Needed: 200 a year of the part that passes a ball nut's thrust to a film coater's saddle.

- Datum: the screw's axis, at the nut flange's contact face; z up, y away from the flange along the nut's body.
- The nut's body is 28 in diameter. Its flange has 5.5 holes on a 38 circle, at 0, 45, 135, 180, 225 and 315° from the horizontal.
- The saddle's seat lies at z 21. It is a groove 54.1 wide along y, with 5.5 holes at x ±21, y 7 and 23, screwed from above.
- The saddle comes down from above with this part already on it, while screw and nut are in place.
- The nut must find its own position on the screw before its flange is tightened.
- Thrust: 120 N either way.

The part has to drop over a nut that is already in place, so it is a fork, open at the bottom. The opening is 28.6 wide. That leaves 0.3 all round the nut, slightly more than the 0.25 its flange holes allow, so the screws and not the fork limit how far it can settle.

Only the four flange holes at and above the axis have metal behind them, and those get M5 threads. Four more in the top take the saddle's screws. All are tapped 11.5 deep, over two diameters, as suits aluminium.

The block is 54 wide to fit the groove, 30 long and 29 high, milled from 6061 and anodised. Thrust acts 21 below the seat: 120 N × 21 mm, held by the far pair of screws 23 mm from the edge, is 55 N a screw. The legs end 8 below the axis, with chamfers to lead them over the nut.

CAD program (CadQuery, mm):

```python
"""Nut bracket."""

import math
import cadquery as cq

SIDES = (-1, 1)  # left, right
M5 = 5
PITCH = {3: 0.5, 4: 0.7, 5: 0.8, 6: 1, 8: 1.25, 12: 1}
LEAD_IN = 0.5  # half the chamfer at the ends of the legs
DRILL_POINT = 140
BOTTOM = 40  # the coater's underside above the bench
SHEET = 1.2
FLOOR = BOTTOM + SHEET
MEMBER_T = 12
SEAT = 1
MEMBER_TOP = FLOOR + MEMBER_T
FRAME_Z = MEMBER_TOP - SEAT
SUPPORT_AXIS = 27
SLIDER_AXIS = 19
SHAFT_Z = FRAME_Z + SUPPORT_AXIS
SLIDER_Z = SHAFT_Z + SLIDER_AXIS
NUT_D = 28
NUT_PCD = 38
PILLOW_AXIS = 25
BRACKET_W, BRACKET_L, BRACKET_DROP = 54, 30, 8
BRACKET_FORK = NUT_D + 0.6  # the nut finds its place on the screw before its flange is tightened
BRACKET_PITCH, BRACKET_THREAD, BRACKET_DRILL = (42, 16), 11.5, 14
AXIS_Z = FRAME_Z + PILLOW_AXIS
NUT_HOLES = [(NUT_PCD / 2 * math.cos(math.radians(a)), NUT_PCD / 2 * math.sin(math.radians(a))) for a in (0, 45, 135, 180, 225, 315)]
NUT_SCREWS = NUT_HOLES[:4]
BRACKET_SCREWS = [(i * BRACKET_PITCH[0] / 2, BRACKET_L / 2 + j * BRACKET_PITCH[1] / 2) for i in SIDES for j in SIDES]


def tapped(d, thread, drill):
    """The room of a blind tapped hole that runs down from z = 0."""
    core = (d - PITCH[d]) / 2
    return (
        cq.Workplane("XZ")
        .polyline([(0, 0), (0, -drill - core / math.tan(math.radians(DRILL_POINT / 2))), (core, -drill), (core, -thread), (d / 2, -thread), (d / 2, 0)])
        .close()
        .revolve(360, (0, 0, 0), (0, 1, 0))
        .val()
    )


def fork(length):
    # the nut bracket, about the screw's axis; it is lowered over the nut
    side, top, gap = BRACKET_W / 2, SLIDER_Z - AXIS_Z, BRACKET_FORK / 2
    return (
        cq.Workplane("XZ")
        .moveTo(side, -BRACKET_DROP)
        .lineTo(side, top)
        .lineTo(-side, top)
        .lineTo(-side, -BRACKET_DROP)
        .lineTo(-gap, -BRACKET_DROP)
        .lineTo(-gap, 0)
        .threePointArc((0, gap), (gap, 0))
        .lineTo(gap, -BRACKET_DROP)
        .close()
        .extrude(-length)
        .edges("|Y")
        .edges("<Z")
        .chamfer(2 * LEAD_IN)
    )


room = tapped(M5, BRACKET_THREAD, BRACKET_DRILL)
nut_rooms = cq.Workplane("XZ").pushPoints(NUT_SCREWS).eachpoint(lambda loc: room.moved(loc), True)
top_rooms = (
    cq.Workplane("XY", origin=(0, 0, SLIDER_Z - AXIS_Z))
    .pushPoints(BRACKET_SCREWS)
    .eachpoint(lambda loc: room.moved(loc), True)
)

bracket = fork(BRACKET_L).cut(nut_rooms).cut(top_rooms)

result = bracket
```
